Background: a small peristaltic pump stands in a ring on a cleaning robot's floor plate, and its pulses must not be heard through the shell.
- Pump: a plain cylinder 22 mm across and 35 mm high, 38 g, with hoses on top.
- Ring: 24.7 mm bore at its foot, opening to 25.0 mm at the top, 13.8 mm deep.
- The part fills the gap between them and holds the pump by friction alone, also when the robot is turned over.
- The pump is pushed in from above by hand and can be pulled out again.
- Drips of water with detergent reach it.
- Quantity: 60,000 a year.

The gap is only 1.35 mm a side, and solid rubber filling it would be stiff and pass the pulses on. So the sleeve touches the ring with ribs only.

It is pressed in EPDM, which stands water and detergent. The 21.5 mm bore is stretched over the 22 mm pump and stays on it. The body is about 1 mm thick and 23.6 mm across as moulded; on the pump it grows to 24.1 mm, still clear of the ring. Eight ribs, 1.6 mm wide and 0.8 mm high, bring it to 25.2 mm as moulded and 25.7 mm on the pump. That is more than the ring's bore over its whole depth, so the ribs are always squeezed. They have room to bulge sideways, which keeps them soft and lets the pump go in by hand.

At 13 mm long it lies within the ring. Bore and ribs run along the axis and the tabs lie at one end, so a plain two-plate mould makes it.

A sleeve that is open below doesn't keep the pulses from the shell: the pump's foot then stands on the bare floor plate, with no rubber between. So this one has three tabs at the foot of its bore, 1 mm thick, 3 mm wide and reaching 3 mm inward. The sleeve stands on the plate and the pump on the tabs, 1 mm above the plate, and the soft hoses on top give that much.

The part in CadQuery (millimetres):

```python
"""Small pump sleeve."""

import cadquery as cq

bore = 21.5
d = 25.2
length = 13
ribs = 8
tab_reach, tab_wide, tab_thick = 3, 3, 1

sleeve = cq.Workplane("XY").circle((d - 1.6) / 2).extrude(length)
rib_ring = (
    cq.Workplane("XY")
    .polarArray(d / 2 - 0.5, 7.5, 360, ribs)
    .rect(1, 1.6)
    .extrude(length)
)
bore_cut = cq.Workplane("XY").circle(bore / 2).extrude(length)

# tabs under the pump's foot keep it off the floor plate
tabs = (
    cq.Workplane("XY")
    .polarArray(bore / 2 + (0.5 - tab_reach) / 2, 0, 360, 3)
    .rect(tab_reach + 0.5, tab_wide)
    .extrude(tab_thick)
)

result = sleeve.union(rib_ring).cut(bore_cut).union(tabs)
```
